A sheet-metal hood slides over the cast tunnel at the back of a robot's foot. Its side walls are upright, but the tunnel's sides lean inward, so a tapering gap stays open on each side. Sand and spray must not blow through it.

Heights are from the floor plate. The gap is 5 mm wide at the bottom and 9 mm at 186 mm, where the hood's roof begins. The hood's inside corner there has a radius of 3 mm. Along the tunnel there is 37 mm of straight wall to seal on.

The part stays on the hood when a fitter pulls it off, perhaps once a year, and must seal again afterwards. The casting is painted but not machined, so the gap may vary by a millimetre. Two per robot make 3,000 a year.

A strip of even thickness would be crushed at the bottom or loose at the top, so the seal is a wedge that follows the gap.

It is closed-cell foam, which springs back and doesn't soak up water. The profile is 7 mm wide at the bottom and 11 mm at the top, 2 mm more than the gap everywhere. That squeezes it by 29% below and 18% above, and still leaves contact where the casting is a millimetre shy.

The wedge reaches from 1 mm above the floor plate to the roof at 186 mm. Its upper corner on the hood's side is rounded to 3 mm, to fill the bend. It is 10 mm deep along the tunnel.

Steel-rule dies cut such an outline from 10 mm foam in one stroke. The straight edge is glued to the hood, and the sloping edge only presses on the casting. The outline is flat and even through its depth, so one shape serves both sides.

The part in CadQuery (millimetres):

```python
"""Side seal."""

import cadquery as cq

TUNNEL_HALF = 157
TUNNEL_DRAFT = 4
TUNNEL_TOP = 186
HOOD_T = 3
HOOD_WIDE = 330
PANEL_WIDE = HOOD_WIDE - 2 * HOOD_T
FOAM_WIDE = 10
FOAM_SQUEEZE = 2


def make_side_seal():
    """A wedge between the hood's side, x = 0, and the drafted tunnel. It lies flat: y is the height over the floor plate, z runs along the tunnel."""
    thick = PANEL_WIDE / 2 - TUNNEL_HALF + FOAM_SQUEEZE
    return (
        cq.Workplane("XY")
        .polyline([(0, 1), (thick, 1), (thick + TUNNEL_DRAFT, TUNNEL_TOP), (0, TUNNEL_TOP)])
        .close()
        .extrude(FOAM_WIDE)
        .edges("|Z exc (<X and >Y)")
        .fillet(1)
        .edges("|Z and <X and >Y")
        .fillet(HOOD_T)
    )


result = make_side_seal()
```
